A lifting beam is welded along the top of an underwater vehicle's hull. This part is half of a belt that would still hold the vehicle if those welds cracked.

- Hull radius: 275 mm. Heights are from the hull's axis.
- At the top it lies flat on the beam's side, 40 mm from the centre plane; the beam's top is at 311 mm. It is clamped there under a lifting yoke by three M10 screws at height 295, 42 mm apart.
- At the bottom it meets a radial lug 125 mm long and 19 mm thick, whose middle plane is 16 degrees from the lowest line. Two M10 threads enter the lug's upper side, 22 mm out from the hull and 84 mm apart.
- Load: 3.4 kN, once. Lasting bends are then allowed.
- It must hug the hull, where water flows past and lines drag.
- Sea water. Hull, beam and lug are painted aluminium. 50 a year.

The belt needs little section. At the three upper holes, (125 − 33) × 2.28 = 210 mm² carries 3.4 kN at 16 MPa. Below them the pull is greater, because the lift is upward and the belt leaves the beam only 11 degrees below level. The upper bend opens and the beam rises about 6 mm, until the belt slopes at 25.5 degrees and carries 3.4 / sin 25.5° = 7.9 kN. On the full 125 × 2.28 = 285 mm² that is 28 MPa, still little. So I take thin 316 sheet, which follows the hull closely and stands up to sea water unpainted, and make it as wide as the lug. Bare steel makes aluminium corrode wherever the paint is broken, so the belt must be bedded in polysulphide sealant on the finished paint.

The blank is laser-cut with its five 11 mm holes. Both ends are then bent to a 7 mm inside radius, one to lie up the beam's side and one to stand out along the lug. The length between is rolled to 275 mm and wraps 148 degrees of the hull.

The bends are that wide because of the welds in the corners where the beam and the lug meet the hull. A 3 mm inside radius would leave room for fillets of only about 2.7 mm; 7 mm clears fillets of 4 mm.

The weak places are the upper bend, which opens as the beam rises, and the turned-out lower end. Under the full pull that end too will start to bend straight, because 2.28 mm is thin for a load that arrives beside the screws. The brief allows that for a single emergency, and the screws still hold the end. The same piece, turned round, serves the other side.

CAD program (CadQuery, mm):

```python
"""Band."""

import math
import cadquery as cq


def sin(angle):
    return math.sin(math.radians(angle))


def cos(angle):
    return math.cos(math.radians(angle))


def polar(r, angle):
    return r * cos(angle), r * sin(angle)


CLEAR = {3: 3.4, 4: 4.5, 5: 5.5, 6: 6.6, 8: 9, 10: 11, 12: 13.5}  # ISO 273 medium
SLAB = 19.05
HULL_R = 275
DECK_W = 80
DECK_TOP = 311
BAND_W, BAND_T, BAND_START, BAND_END, BAND_BEND = 125, 2.28, 79, -69, 7  # the bends clear weld fillets of 4
BAND_LUG_ANGLE, BAND_LUG_W, BAND_LUG_H, BAND_LUG_BOLT = -74, SLAB, 32, 22
YOKE_BOLTS = (-42, 0, 42)
YOKE_BOLT_Z = 295


def on_lug(r, side):
    """The point at a distance along the lug's middle line and another to its side."""
    x, y = polar(r, BAND_LUG_ANGLE)
    dx, dy = polar(side, BAND_LUG_ANGLE + 90)
    return x + dx, y + dy


def band_line(offset):
    """The port half's face at a distance from the inner one: down the deck beam, round the hull, out along its lug."""
    r, x, side = HULL_R + offset, DECK_W / 2 + offset, BAND_LUG_W / 2 + offset
    turn = BAND_END - BAND_LUG_ANGLE
    top = (x, (r - x * cos(BAND_START)) / sin(BAND_START))
    foot = on_lug((r - side * sin(turn)) / cos(turn), side)
    tip = on_lug(HULL_R + BAND_LUG_H + 2, side)
    return (x, DECK_TOP), top, polar(r, BAND_START), (r, 0), polar(r, BAND_END), foot, tip


def bolt_holes(origin, way, places):
    plane = cq.Plane(origin=origin, xDir=(0, 0, 1), normal=way)
    return (
        cq.Workplane(plane)
        .pushPoints([(z, 0) for z in places])
        .circle(CLEAR[10] / 2)
        .extrude(2 * BAND_T, both=True)
    )


def make_band():
    deck, top, start, middle, end, foot, tip = band_line(0)
    deck_out, top_out, start_out, middle_out, end_out, foot_out, tip_out = band_line(BAND_T)
    band = (
        cq.Workplane("XY")
        .moveTo(*deck)
        .lineTo(*top)
        .lineTo(*start)
        .threePointArc(middle, end)
        .lineTo(*foot)
        .lineTo(*tip)
        .lineTo(*tip_out)
        .lineTo(*foot_out)
        .lineTo(*end_out)
        .threePointArc(middle_out, start_out)
        .lineTo(*top_out)
        .lineTo(*deck_out)
        .close()
        .extrude(BAND_W / 2, both=True)
    )

    # the hollow side of each bend first, as the sheet is thinner than the bend
    for corner, radius in (
        (top_out, BAND_BEND),
        (foot_out, BAND_BEND),
        (top, BAND_BEND + BAND_T),
        (foot, BAND_BEND + BAND_T),
    ):
        band = band.edges("|Z").edges(cq.selectors.NearestToPointSelector((*corner, 0))).fillet(radius)

    yoke_holes = bolt_holes((DECK_W / 2, YOKE_BOLT_Z, 0), (1, 0, 0), YOKE_BOLTS)
    lug_holes = bolt_holes(
        (*on_lug(HULL_R + BAND_LUG_BOLT, BAND_LUG_W / 2), 0),
        (*polar(1, BAND_LUG_ANGLE + 90), 0),
        (YOKE_BOLTS[0], YOKE_BOLTS[-1]),
    )
    return band.cut(yoke_holes).cut(lug_holes)


result = make_band()
```
